Each limb of a 2000 kVA transformer carries a low-voltage winding with a high-voltage one round it. This is the low-voltage winding of one phase.

- Duty: 231 V, 2887 A, 50 Hz; the core gives 16.5 V a turn.
- Loss: up to 2 kW at 75 °C. Mean rise: up to 65 K, in oil that flows by itself.
- Terminal fault: 48 kA for 2 s, first peak 120 kA. Keep axial forces low; the outer winding is 660 mm high, at the same mid-height.
- Former inside it: 264 mm outside diameter.
- End rings: 700 mm apart. Paper strips fill what the conductor leaves.
- Two upright lead bars, 80 x 12 mm, on one side: the first lies on the former, and the last has its inner face 171 mm from the axis.
- Barrier outside it: 171 mm inside radius, drawn out 24 mm toward the bars. Oil must rise in front of it.
- 600 a year.

The voltage asks for 231/16.5 = 14 turns. Each is one layer of copper foil 680 x 1.8 mm, wound with paper between. Current spreads over a foil's height by itself and so matches the outer winding, which keeps axial fault forces low.

The foil's 1224 mm² carries 2.4 A/mm². Fourteen turns averaging 0.96 m have 0.00023 Ω, and lose 2887² × 0.00023 = 1.9 kW. In a fault, 39 A/mm² warms the copper by about 39² × 0.022 × 2/3.45 = 19 K.

A 6 mm oil duct follows the fifth turn. The five inside it are cooled on one face only, because the former covers the other; the nine outside it have oil on both faces. The duct stops 45° to each side of the bars, where the turns cross it.

On the lead side the inner turns step out 12 mm over the first bar, and the outer ones end flat under the last, 171 mm from the axis. Each end leaves 10 mm for the paper strips.

The model, in CadQuery:

```python
"""LV winding. 14 turns of 680 x 1.8 copper foil: five inside the duct, where only one face is cooled, and nine outside it."""

import math
import cadquery as cq

COIL_H, BULGE = 700, 24  # the coils bulge toward the LV side over their two lead bars
LV_MARGIN = 10
LV_R0 = 132
LV_DUCT_R = 142
LV_R1 = 165
DUCT = 6
LV_BUILD = LV_R1 - LV_R0 - DUCT
HV_R1 = 220
LV_DUCT_SHUT = 45
BAR_W = 80
BAR_T = 12


def polar(radius, degrees):
    return radius * math.cos(math.radians(degrees)), radius * math.sin(math.radians(degrees))


def coil_outline(radius):
    return cq.Workplane("XY").center(0, BULGE / 2).slot2D(BULGE + 2 * radius, 2 * radius, 90)


def lead_sector(y, half_angle):
    """The wedge toward +Y, from a point on the Y axis."""
    x, rise = polar(2 * HV_R1, 90 - half_angle)
    return cq.Workplane("XY").polyline([(0, y), (x, y + rise), (-x, y + rise)]).close()


height = COIL_H - 2 * LV_MARGIN

duct = (
    cq.Workplane("XY")
    .circle(LV_DUCT_R + DUCT)
    .circle(LV_DUCT_R)
    .extrude(height)
    .cut(lead_sector(0, LV_DUCT_SHUT).extrude(height))
)
bore = cq.Workplane("XY").circle(LV_R0).extrude(height)
bars = cq.Workplane("XY").box(BAR_W, LV_R0 + BAR_T, height, centered=(True, False, False))
flat = (
    cq.Workplane("XY", origin=(0, LV_R0 + BAR_T + LV_BUILD, 0))
    .box(2 * LV_R1, BULGE, height, centered=(True, False, False))
)

result = coil_outline(LV_R1).extrude(height).cut(bore).cut(duct).cut(bars).cut(flat)
```
